- The on/off button in the top centre of a small floor-sweeping robot. It must stand out from the white cover.
- Datum: the button's vertical axis; heights are from the floor, with the button up.
- Switch below: a square stem, 3 × 3 mm, with its top at 58 mm. It travels 2.5 mm down to a firm stop, and the switch's own spring returns it. The switch's fixed nose reaches up to 51 mm.
- Cover: a round hole, 23.5 mm at its rim at 63.7 mm, narrowing to 23.3 mm at 59 mm, where its collar ends. The cover goes on after the button and must keep it from coming out.
- Room below the collar: 36 mm across. The top may reach 67 mm.
- Load: a thumb pressing with 60 N.
- Needed: 200,000 a year.

The button has to guide itself in the hole, stay in and pass 60 N to a small stem. I mould it in ABS and spray it silver, so that it shows on white.

The cap is 22.5 mm across, which leaves 0.5 mm all round at the rim. Its top at 65 mm stands 1.3 mm proud, slightly domed. A 26.5 mm flange lies 0.6 mm under the collar and overlaps the hole by 1.6 mm, so the button can't come out and the cover never holds the switch down. The mould's gate is on this hidden flange.

A central socket takes in 3 mm of the stem. Two crossed slits split it into four fingers, which spring on the stem's corners with 0.08 mm of interference. The socket ends at 55 mm, so it still clears the switch's nose by 1.5 mm when pressed.

The stem's top bears on about 3.3 mm² round the core hole: 60 N / 3.3 mm² = 18 MPa, which ABS takes.

CAD program (CadQuery, mm):

```python
"""Button."""

import cadquery as cq

WALL = 1.6
RIB = 1.3
DRAFT, RIB_DRAFT = 1, 0.6  # degrees
GRIP = 0.08
BUTTON_D = 22.5
BUTTON_Z = 65
BUTTON_CROWN = 0.6
FLANGE_D = 26.5
FLANGE_Z = 58.4
FLANGE_T = 1.2
STEM_W = 3
STEM_Z = 58
STEM_GRIP = 3
SLIT_W = 0.8

r, brim_z, under_z, foot_z = BUTTON_D / 2, BUTTON_Z - BUTTON_CROWN, BUTTON_Z - WALL - 0.3, FLANGE_Z - FLANGE_T
crown_r = (r**2 + BUTTON_CROWN**2) / (2 * BUTTON_CROWN)
crown_mid = (r / 2, BUTTON_Z - crown_r + (crown_r**2 - (r / 2) ** 2) ** 0.5)

section = (
    cq.Sketch()
    .arc((0, BUTTON_Z), crown_mid, (r, brim_z))
    .segment((r, brim_z), (r + 0.1, FLANGE_Z))
    .segment((r + 0.1, FLANGE_Z), (FLANGE_D / 2, FLANGE_Z))
    .segment((FLANGE_D / 2, FLANGE_Z), (FLANGE_D / 2, foot_z))
    .segment((FLANGE_D / 2, foot_z), (r - RIB, foot_z))
    .segment((r - RIB, foot_z), (r - RIB - 0.1, under_z))
    .segment((r - RIB - 0.1, under_z), (0, under_z))
    .segment((0, under_z), (0, BUTTON_Z))
    .assemble()
    .reset()
    .vertices(cq.selectors.BoxSelector((1, under_z - 0.01, -1), (FLANGE_D, BUTTON_Z + 1, 1)))
    .fillet(0.6)
    .reset()
)
button = cq.Workplane("XZ").placeSketch(section).revolve(360, (0, 0, 0), (0, 1, 0))

# socket for the switch's stem
socket = (
    cq.Workplane("YX", origin=(0, 0, under_z))
    .circle(STEM_W)
    .extrude(under_z - STEM_Z + STEM_GRIP, taper=RIB_DRAFT)
)
button = button.union(socket)

mouth = cq.Workplane("XY", origin=(0, 0, STEM_Z - STEM_GRIP))
button = button.cut(mouth.rect(STEM_W - GRIP, STEM_W - GRIP).extrude(STEM_GRIP))
button = button.cut(mouth.rect(STEM_W + 0.4, STEM_W + 0.4).extrude(0.4, taper=35))

# four fingers spring on the stem's corners
button = button.cut(mouth.rect(3 * STEM_W, SLIT_W).extrude(STEM_GRIP, taper=DRAFT))
button = button.cut(mouth.rect(SLIT_W, 3 * STEM_W).extrude(STEM_GRIP, taper=DRAFT))

bore = (
    cq.Workplane("XY", origin=(0, 0, STEM_Z))
    .circle((STEM_W - 0.3) / 2)
    .extrude(under_z - STEM_Z, taper=RIB_DRAFT)
)
button = button.cut(bore)

result = button
```
